The middle link of a folding arm is a bonded sandwich panel, 36 mm thick with 1.5 mm skins. You design its core. Measure up from the middle of the lower edge.

The panel is 94 mm wide up to 167 mm, widens to 170 mm at 269 mm, and ends at 284 mm. The bends have radii of about 20 mm. Side edges are 4 mm thick. A fitting fills the lowest 22 mm. Two feet, 25 mm wide and centred 68.5 mm either side, fill the top 11 mm; a closing strip between them has its underside at 280.5 mm. A block, 10 mm wide and 32 mm long, sits inside the left edge at 139 mm.

Round inserts of 30 mm at 200.5 mm and 12 mm at 54 mm pass through and load the panel locally. The core must be joined to everything round it.

Shear across the panel reaches about 400 N at launch. It must be light. 20 a year.

A core has to keep the skins apart and carry shear. Its narrowest section, beside the hole for the smaller insert, has 59 x 33 mm of foam, so 400 N is only 0.2 MPa. Rigid foam can take that, weighs little, and is routed from a slab in one plane. Its behaviour in vacuum still has to be tested.

The thickness is what the skins leave: 36 - 2 x 1.5 = 33 mm. All round the edges, feet, lower fitting and closing strip, the outline stays 1.5 mm back, which leaves a gap for a foaming adhesive to fill. Only at the feet's inner lower corners does a 3.4 mm radius in the foam narrow it to 0.7 mm. At the closing strip the foam ends at 279 mm: if it ran on to the strip at 280.5 mm, the adhesive would have no room, and 109 mm of the core's end wouldn't be joined to the strip. Round the block on the left the gap is 2 mm, narrowing to 0.8 mm at the block's corners, where the foam has 5 mm radii that a router can cut.

The inserts bring in concentrated loads that foam can't take directly. Their holes are 42 and 24 mm, so each has a 6 mm ring of potting to spread its load into the skins and core.

The part in build123d (millimetres):

```python
"""Link core."""

import math
from build123d import *

FOOT_X, FOOT_HALF = 68.5, 12.5
FOOT_PLUG = 11
LINK_T, SKIN, EDGE = 36, 1.5, 4
CORE_T = LINK_T - 2 * SKIN
LINK_L, WAIST, SHOULDER, LINK_HALF, LINK_TOP_HALF = 284, 167, 269, 47, 85
HOLD_AT, RING_AT = 200.5, 54
CLOSURE_T, CLOSURE_SINK = 2, 1.5
SPLICE, POTTING = 1.5, 6  # foaming adhesive round the core, and potting round the inserts
GUIDE_AT = 139
INSERT_W = 10
INSERT_L = 32
CONE_BODY = 30
RING_BODY = 12
LINK_PLUG = 22


def outline(*corners, mode=Mode.ADD):
    """A polygon in the open sketch; a corner (a, b, r) is rounded."""
    turn = sum(p[0] * q[1] - q[0] * p[1] for p, q in zip(corners, corners[1:] + corners[:1]))
    face = Face(Wire.make_polygon([c[:2] for c in (corners if turn > 0 else corners[::-1])]))
    for c in corners:
        if len(c) == 3:
            face = face.fillet_2d(c[2], [face.vertices().sort_by_distance((*c[:2], 0))[0]])
    add(face, mode=mode)


def link_side(inset=0):
    """The link's right edge from the bottom up, inset by so much."""
    slip = inset * math.tan(math.atan2(LINK_TOP_HALF - LINK_HALF, SHOULDER - WAIST) / 2)
    return [(LINK_HALF - inset, 0), (LINK_HALF - inset, WAIST + slip, 20 + inset), (LINK_TOP_HALF - inset, SHOULDER + slip, 20 - inset), (LINK_TOP_HALF - inset, LINK_L)]


def mirrored(half):
    return [*half, *((-c[0], *c[1:]) for c in half[::-1])]


def panel_room(gap):
    """What edges, feet, fitting and closure leave between the skins, less a gap; in the open sketch."""
    side = link_side(EDGE + gap)
    under_feet, between_feet = LINK_L - FOOT_PLUG - gap, FOOT_X - FOOT_HALF - gap
    corner = (between_feet, under_feet, 3.4) if gap else (between_feet, under_feet)
    outline(*mirrored(side))
    outline(*mirrored([(LINK_TOP_HALF, LINK_PLUG + gap), (LINK_TOP_HALF, under_feet), corner, (between_feet, LINK_L - CLOSURE_SINK - CLOSURE_T - gap)]), mode=Mode.INTERSECT)


def core_plan():
    with BuildSketch(mode=Mode.PRIVATE) as plan:
        panel_room(SPLICE)
        with Locations((EDGE - LINK_HALF, GUIDE_AT)):
            RectangleRounded(2 * (INSERT_W + 2), INSERT_L + 4, 5, mode=Mode.SUBTRACT)
    return plan.sketch


POTTED = [(HOLD_AT, CONE_BODY), (RING_AT, RING_BODY)]

with BuildPart() as core:
    with BuildSketch():
        add(core_plan())
        for along, d in POTTED:
            with Locations((0, along)):
                Circle(d / 2 + POTTING, mode=Mode.SUBTRACT)
    extrude(amount=CORE_T / 2, both=True)

result = core.part
```
